Formed ABS skins on a cabinet's door and cover need something that a screw can bite into, at twelve places a cabinet or 3,000 a year, with hardly any money for tooling. Counted from the front face of the metal liner behind the skin, the skin's inner wall leans inward by 3 degrees and is straight for 9.9 mm, and a 2.9 x 9.5 mm tapping screw comes through the liner, which is 1.2 or 2 mm thick, 6 mm from the wall; the liner's edge stops 1 mm short of the wall, and the tightest place leaves 27 mm along the wall and 12.9 mm away from it. The worst load is a 40 N pull on the door's handle, away from the liner, which a single one may have to carry.

A vacuum-formed skin cannot have screw bosses, so a separate block is cemented in. ABS on ABS lets solvent cement fuse the two, and both swell alike. At 3,000 a year no mould is needed: strip with one side bevelled is sawn to length and drilled.

The bevel is 3 degrees, so the whole side lies against the leaning wall. The block is 24 mm long and 9.3 mm high, which keeps it below the point where the wall starts to curve. The joint is 24 x 9.3 = 223 mm², and 40 N on one block shears it at 40 / 223 = 0.18 MPa.

At its base the block is 11.5 mm wide. It sits on the liner and reaches over its edge to the wall. The 2.3 mm pilot hole leaves over 4 mm of plastic on each side, and the screw bites 7.5 to 8.3 mm deep without coming out at the top.

Screwed to the liner first, the blocks are held in place by it while the cement sets.

CAD program (CadQuery, mm):

```python
"""Shell block. Screwed to a liner, which then holds it in place while it is cemented inside the shell's rim.

Drawn on a 1.2 mm liner: z = 0 is the liner's back, and the block stands on its front face at z = 1.2.
x = 0 is the skin's outer face at z = 0, and x runs inward.
"""

from math import radians, tan
import cadquery as cq

sheet = 1.2
wall = 2.4
rim_draft = 3
block_screw = 8.5

block_section = [(wall + sheet * tan(radians(rim_draft)), sheet), (14, sheet), (14, 10.5), (wall + 10.5 * tan(radians(rim_draft)), 10.5)]
block_length, block_pilot = 24, 2.3

result = (
    cq.Workplane("XZ")
    .polyline(block_section)
    .close()
    .extrude(block_length / 2, both=True)
    .cut(cq.Workplane("XY").center(block_screw, 0).circle(block_pilot / 2).extrude(12))
)
```
